Three small gearmotors in each figure turn a crank that pushes a rod to and fro; at 60 figures a year that makes 180 cranks. The crank sits across the end of a 28 mm steel hub, over a 16 mm motor shaft whose end has an M6 thread for holding the crank on. The centre of the rod's ball must run on a circle of 25 mm radius, 13 mm out from the crank's face. The rod end has a 10 mm bore, its ball is 14 mm wide, and its 15 mm shank sweeps right across the motor's axis. The rod pushes and pulls with up to 1 kN, at up to 25 turns a minute.

A flat lever cut by laser from 12 mm S355 gives both the weld seat and enough depth for a thread. The boss has a radius of 19 mm, which leaves a 5 mm land round the hub for the fillet weld. It tapers to an eye of 13 mm radius at the 25 mm throw.

The rod end is held by an M10 screw tapped straight into the eye. After a 6 mm spacer and the ball, a 30 mm screw still has 10 mm in the thread, so no nut is needed on the motor's side.

The rod end's shank passes only 13 - 7.5 = 5.5 mm above the face. An M6 cap head is 6 mm high and would be struck at each turn, so the 6.6 mm centre hole is countersunk and its screw lies flush.

The part in CadQuery (millimetres):

```python
"""Small crank."""

import math
import cadquery as cq

THICK = 12
WELD_GAP = 0.3
SCREW, THROW, HUB = 6, 25, 28
ROD_D = 10
PIN_ROOT = (20, 10)
PIN_HOLE, PIN_EYE, TAPPED_EYE = PIN_ROOT[0] + WELD_GAP, 20, 13
WELD_LAND = 5
CLEARANCE = {3: 3.4, 5: 5.5, 6: 6.6, 8: 9, 10: 10.2, 12: 13.5}  # M10 pins fit closely
SUNK_HEAD = {6: 13.44, 8: 17.92}  # ISO 10642


def lever(boss, length, heavy):
    """From a boss on a shaft to an eye at -x, which takes a rod pin if it is heavy, or else a screw."""
    eye, hole = (PIN_EYE, PIN_HOLE) if heavy else (TAPPED_EYE, ROD_D)
    lean = math.asin((boss - eye) / length)
    flank = [(-boss * math.sin(lean), boss * math.cos(lean)), (-length - eye * math.sin(lean), eye * math.cos(lean))]
    (x0, y0), (x1, y1) = flank
    return (
        cq.Workplane("XY")
        .moveTo(x0, y0)
        .lineTo(x1, y1)
        .threePointArc((-length - eye, 0), (x1, -y1))
        .lineTo(x0, -y0)
        .threePointArc((boss, 0), (x0, y0))
        .close()
        .moveTo(-length, 0)
        .circle(hole / 2)
        .extrude(THICK)
    )


blank = lever(HUB / 2 + WELD_LAND, THROW, False)
result = (
    blank.faces(">Z")
    .workplane(origin=(0, 0, THICK))
    .cskHole(CLEARANCE[SCREW], SUNK_HEAD[SCREW], 90)
)
```
